- The part is one sheet of the wound core of a six-pole servo motor, 3,000 rpm, 5.2 N m peak. The core is 40 mm long.
- It sits in an aluminium housing with a 64 mm seat, heated for fitting, and must stay tight when warm.
- The rotor inside is 30.6 mm across and needs 0.5 mm of air.
- Nine coils are wound in place, one on each tooth, by a needle that needs a 2 mm lane. Each coil side needs 35 mm² beside that lane, behind 0.2 mm slot paper.
- Along the core's back must pass two 1 mm leads side by side, a 3 mm locating pin from the housing (its tip 30.5 from the axis), and locating tabs of the end insulators.
- Sheets for 20,000 cores are needed a year.

Six poles at 3,000 rpm make 150 Hz, for which 0.5 mm M400-50A is thin enough. Eighty sheets give the 40 mm. They come off a progressive die, from strip coated with bonding varnish.

The outside is 64.08, so the heated housing shrinks onto it by 0.08. When both are 80 K warmer, about 0.02 of that is left. The bore of 31.6 leaves 0.5 to the rotor. Each tooth is 6 wide. The yoke behind the slots is about 3.2, just over half a tooth, because a tooth's flux divides both ways. The slot mouths are 2.6, wider than the needle's 2 mm lane.

Nine grooves, 3.2 wide with their floor 30.2 from the axis, cut the back behind the teeth. The two leads, the pin and the tabs share this one groove shape. Having nine keeps the sheet regular, so each tooth sees the same iron. Slot corners are rounded by 0.3.

CAD program (build123d, mm):

```python
"""Stator lamination."""

import math
from build123d import *

SEAT_BORE = 64
SHEET = 0.5
STATOR_D, STATOR_BORE = SEAT_BORE + 0.08, 31.6  # shrink fit
TEETH, FIRST_SLOT = 9, 10
PITCH = 360 / TEETH
FIRST_TOOTH = FIRST_SLOT + PITCH / 2
TOOTH_W, SHOE_AT, YOKE_AT, TIP_AT, MOUTH, SLOT_CORNER = 6, 17.5, 27.1, 16.7, 2.6, 0.3
CHANNEL_W, CHANNEL_AT = 3.2, 30.2  # grooves in the stack's back, for the brake leads, the pin and the insulators' tabs


def slot_points(inset=0):
    """The corners of a slot that lies along +X, set in from the iron by inset."""
    half = math.radians(PITCH / 2)
    flank, yoke = TOOTH_W / 2 + inset, YOKE_AT - inset
    side = [(u * math.cos(half) + flank * math.sin(half), flank * math.cos(half) - u * math.sin(half)) for u in (SHOE_AT + 0.6 * inset, yoke)]
    lower = [(TIP_AT + inset, -MOUTH / 2 + 0.2 * inset), *side]
    return [*lower, (yoke / math.cos(half), 0), *[(x, -y) for x, y in reversed(lower)]]


def iron_slot_points():
    """A slot with its mouth, which runs out into the bore."""
    return [(STATOR_BORE / 2 - 1, -MOUTH / 2), *slot_points(), (STATOR_BORE / 2 - 1, MOUTH / 2)]


def slot_outlines():
    """All nine slots."""
    with BuildSketch() as slot:
        Polygon(*iron_slot_points(), align=None)
        fillet(slot.vertices(), SLOT_CORNER)
    with BuildSketch() as slots:
        with PolarLocations(0, TEETH, FIRST_SLOT):
            add(slot.sketch)
    return slots.sketch


with BuildPart() as lamination:
    with BuildSketch():
        Circle(STATOR_D / 2)
        Circle(STATOR_BORE / 2, mode=Mode.SUBTRACT)
        add(slot_outlines(), mode=Mode.SUBTRACT)
        with PolarLocations(CHANNEL_AT + 2, TEETH, FIRST_TOOTH):
            RectangleRounded(4, CHANNEL_W, SLOT_CORNER, mode=Mode.SUBTRACT)
    extrude(amount=SHEET)

result = lamination.part
```
